Two upright aluminium plates, 5 mm thick and 620 mm apart over their outer faces, carry the flap openers of a carton packer. Their upper ends need tying to each other and to the machine's cabinet. Each plate has a step for this at its top: a ledge 18 mm deep, with an upright edge 58 mm high at its front. Behind that edge two steel brackets from the cabinet offer M6 threads, 19 mm above the ledge and 120 mm to each side of the middle; welding may leave their height off by 1.5 mm. Each plate can pull away from the cabinet with about 100 N. Yearly need: 60, and nothing may stand above the plates.

Flat bar in the step would tie the plates together but bend easily towards the carton. An angle fills both faces of the step and is stiff in that direction. It is laser-cut and bent from 3 mm aluminium 5052-H32, which welds to the aluminium plates.

The upright leg is 58 mm high and ends level with the plates. The lip is 20 mm wide and rests on the ledge. At 620 mm long, the rail covers both plates to their outer faces, so the welds are easy to reach.

The load acts 187.5 mm outside each bracket screw: 100 N x 0.1875 m = 19 N m. The angle's section modulus of about 330 mm³ makes that 57 MPa.

For the brackets there are two upright slots, 10 x 6.6 mm. An M6 screw can sit 2 mm higher or lower in them, which covers the 1.5 mm asked for.

The model, in CadQuery:

```python
"""Top rail."""

import cadquery as cq

CLEAR = {3: 3.4, 4: 4.5, 5: 5.5, 6: 6.6, 8: 9, 10: 11}

UPRIGHT_Y = 305
UPRIGHT_THICK = 5
UPRIGHT_Z = (590, 1087)
TOP_RAIL_Z = 1029
TOP_RAIL_LIP = 20
TOP_RAIL_THICK = 3
TOP_RAIL_BEND = 4  # inside radius
STAY_Y = 120
STAY_SCREW_Z = 1048

height = UPRIGHT_Z[1] - TOP_RAIL_Z

rail = (
    cq.Workplane("XZ")
    .polyline(
        [
            (0, height),
            (0, 0),
            (TOP_RAIL_LIP, 0),
            (TOP_RAIL_LIP, TOP_RAIL_THICK),
            (TOP_RAIL_THICK, TOP_RAIL_THICK),
            (TOP_RAIL_THICK, height),
        ]
    )
    .close()
    .extrude(UPRIGHT_Y + UPRIGHT_THICK, both=True)
    .edges(cq.selectors.NearestToPointSelector((0, 0, 0)))
    .fillet(TOP_RAIL_BEND + TOP_RAIL_THICK)
    .edges(cq.selectors.NearestToPointSelector((TOP_RAIL_THICK, 0, TOP_RAIL_THICK)))
    .fillet(TOP_RAIL_BEND)
)

slots = (
    cq.Workplane("YZ")
    .pushPoints([(y, STAY_SCREW_Z - TOP_RAIL_Z) for y in (-STAY_Y, STAY_Y)])
    .slot2D(10, CLEAR[6], 90)
    .extrude(TOP_RAIL_THICK)
)

result = rail.cut(slots)
```
